- Hollow rotor shaft of a small geared motor. It spins on the slow output shaft, which passes through it.
- Two ball bearings, 17 × 26 × 5 mm, sit on the output shaft. Their outer faces are 31 mm apart, and the sleeve turns with their outer rings.
- Datum: the sleeve's gear end. A wave generator with a 30 mm bore covers 1 to 9 mm from it, and a magnet ring with a 30 mm bore 15 to 27 mm. Both are bonded on.
- The output shaft is at most 17 mm across between the bearings and must not touch.
- Up to 0.22 N m at about 640 rpm, either way.
- Runs in oil, which may hold some sea water after a seal has worn.
- Twelve a year.

Everything here is concentric, so the part is a turned tube: 30 mm outside to suit the generator and magnets, and 31 mm long to match the bearings' outer faces.

Each end is bored to 25.98 mm for 5 mm, which grips a 26 mm bearing ring with 0.02 mm of interference. Between the seats the bore narrows to 23 mm. The two shoulders this leaves, 1.5 mm high, locate both rings and set their distance, so no spacer is needed. The output shaft has 3 mm of room all round.

Over the bearings the wall is only 2 mm, so I choose steel for stiffness. 316 also resists water in the oil. The generator lies partly over one bearing, and the magnets reach the edge of the other, so the sleeve has little free length to bend.

The torque asks almost nothing of the bond. On the 12 mm long magnet ring it is 220 / (15 × 1,131) = 0.013 MPa. Edges have 0.3 mm chamfers for pressing and bonding.

The part in CadQuery (millimetres):

```python
"""Rotor sleeve, round Z. Its gear end, the brief's datum, lies at z = 8; distances from it run toward -Z."""

import cadquery as cq

BEARING_PRESS = 0.02
BEARINGS = {"6001": (12, 28, 8), "6202": (15, 35, 11), "6803": (17, 26, 5), "6005": (25, 47, 12)}
SLEEVE_D = 30
SLEEVE_Z = (-23, 8)

_, outer, width = BEARINGS["6803"]
seat, (low, high) = outer - BEARING_PRESS, SLEEVE_Z
hollow = (
    cq.Workplane("XY", origin=(0, 0, low))
    .circle(SLEEVE_D / 2)
    .circle(23 / 2)
    .extrude(high - low)
    .faces(">Z")
    .workplane()
    .hole(seat, width)
    .faces("<Z")
    .workplane()
    .hole(seat, width)
    .faces("<Z or >Z")
    .edges()
    .chamfer(0.3)
)

result = hollow
```
